- The grip of an arcade joystick, held and struck for hours. Players expect the standard 35 mm ball, smooth and glossy.
- Datum: ball centre, z up the shaft (mm).
- Brass insert, on the axis from z -16.5 to 4.5, 10 across, with a groove 8 across from z -4.5 to -1.5. Its lower face must stay bare, to seat on the shaft's shoulder.
- A loose sleeve, 11.7 across, ends 0.2 below that face.
- Worst load: 100 N sideways at the centre.
- Also unscrewed by hand.
- Skin contact, indoors. One per joystick, 30,000 a year.

The outside is given, so the questions are the material and how to mould a thick section. Above the insert there is 13 mm of solid plastic. A thermoset cures through its section instead of freezing from the skin inward, so sinks and voids are less of a worry. I choose bakelite, which is also hard and takes a polish.

It is moulded straight over the brass insert, and fills the insert's groove, which holds it against a pull. The groove is round and can't key it against turning: on a smooth insert, only the plastic's shrinkage would grip the brass when a hand unscrews the ball. So I ask the insert's designer for a straight knurl on the 6 mm above the groove (z -1.5 to 4.5): 31 vees at 1 mm pitch, 0.5 mm deep, 10 across the crests. The ball is drawn with the ribs that fill them. A hard twist of 2 N·m is 420 N at the knurl's middle radius of 4.75 mm. Over 31 ribs of 0.5 x 6 mm, or 93 mm², that is 4.5 MPa, which bakelite bears easily. The mould parts at the equator, the only place where both halves of a sphere release. Tumbling and polishing then take off the parting line that the palm would feel.

The sphere is cut flat 16.5 mm below its centre, level with the insert's lower face. The flat is 11.7 mm across and leaves a narrow ring of plastic round the brass, so the metal seats on the shaft's shoulder.

The part in CadQuery (millimetres):

```python
"""Ball."""

import cadquery as cq

BALL_D = 35
BALL_FLAT = 16.5
INSERT_D, INSERT_L, INSERT_GROOVE = 10, 21, (12, 15, 8)  # groove from, to, diameter
KNURL_TEETH, KNURL_DEPTH = 31, 0.5  # straight, 1 mm pitch, from the groove to the insert's top


def make_ball_insert():
    r, (start, end, groove) = INSERT_D / 2, INSERT_GROOVE
    insert = (
        cq.Workplane("XZ", origin=(0, 0, -BALL_FLAT))
        .polyline([(0, 0), (r, 0), (r, start), (groove / 2, start),
                   (groove / 2, end), (r, end), (r, INSERT_L), (0, INSERT_L)])
        .close()
        .revolve(360, (0, 0, 0), (0, 1, 0))
    )
    vees = (  # squares with a corner toward the axis; the bakelite fills them and can't turn
        cq.Workplane("XY", origin=(0, 0, end - BALL_FLAT))
        .polarArray(r, 0, 360, KNURL_TEETH)
        .polygon(4, 2 * KNURL_DEPTH)
        .extrude(INSERT_L - end)
    )
    return insert.cut(vees)


below_flat = cq.Workplane("XY", origin=(0, 0, -BALL_FLAT)).rect(BALL_D, BALL_D).extrude(-BALL_D)

ball = cq.Workplane("XY").sphere(BALL_D / 2).cut(below_flat).cut(make_ball_insert())

result = ball
```
